- Sloping seat for the control panel in the front hood of a driverless carrier.
- Datum: middle of the slope's lower edge; x across, u up the slope, which is 35° from level.
- It closes a recess between two side walls 410 apart, from the hood's end face up to its top sheet, 162 along the slope. The hood is 1.5 mm aluminium.
- The control panel, 382 × 144, lies on it, centred at u 84. Six M4 screws at x 0 and ±184, u 19 and 150.
- Screen, switches and fuse holders hang behind that panel, within x ±175 and u 28 to 138, up to 40 deep. The panel must come off to the front with everything still wired.
- Load: a hand pressing with up to 150 N.
- The hood is lifted by hand on friction hinges, so weight counts.
- 150 a year.

The panel carries the devices, so this part only has to be a frame round them. It is a flat sheet of 1.5 mm 5052, 410 × 162, laser-cut and welded into the hood, which is made of the same metal.

One window of 354 × 116 clears everything behind the panel. The whole wired panel then lifts out after six screws, and moving a button on it doesn't change this part. Separate cut-outs would have tied the two together.

What remains is 28 wide at the sides, 27 below and 19 above, under the panel's rim. It is welded to the recess walls at both ends, and the screws hold the panel to it, but that alone is too limp for a pressing hand. Over the 410 between the walls, these strips and a 2 mm panel without any openings (together I = 109 mm⁴) would give 7 mm under 150 N, and the screen's opening makes it worse. So the long edges are welded too, the lower one to the hood's end face and the upper one to its top sheet, in stitches of 20 every 80. The load then spans only the 162 up the slope, and the panel gives 1 to 2 mm.

The six holes are 5.4 mm, for pressed-in M4 nuts, because nobody can hold a loose nut behind it.

The part in CadQuery (millimetres):

```python
"""Console."""

import cadquery as cq

CLINCH_HOLE = {3: 4.2, 4: 5.4}  # for self-clinching nuts and standoffs
SKIN_T = 1.5
RECESS_X = 205
SLOPE_L = 162
FASCIA_SCREWS = [(x, up) for up in (19, 150) for x in (-184, 0, 184)]
SCREEN_AT = (-99, 85)
SCREEN_H = 114

window = (
    cq.Workplane("XY")
    .center(0, SCREEN_AT[1])
    .rect(354, SCREEN_H + 2)
    .extrude(-SKIN_T)
    .edges("|Z")
    .fillet(3)
)

plate = (
    cq.Workplane("XY")
    .center(0, SLOPE_L / 2)
    .rect(2 * RECESS_X, SLOPE_L)  # ends welded to the recess walls, long edges to the hood in stitches of 20 every 80
    .extrude(-SKIN_T)
    .cut(window)
)

screw_holes = (
    cq.Workplane("XY")
    .pushPoints(FASCIA_SCREWS)
    .circle(CLINCH_HOLE[4] / 2)
    .extrude(-SKIN_T)
)

result = plate.cut(screw_holes)
```
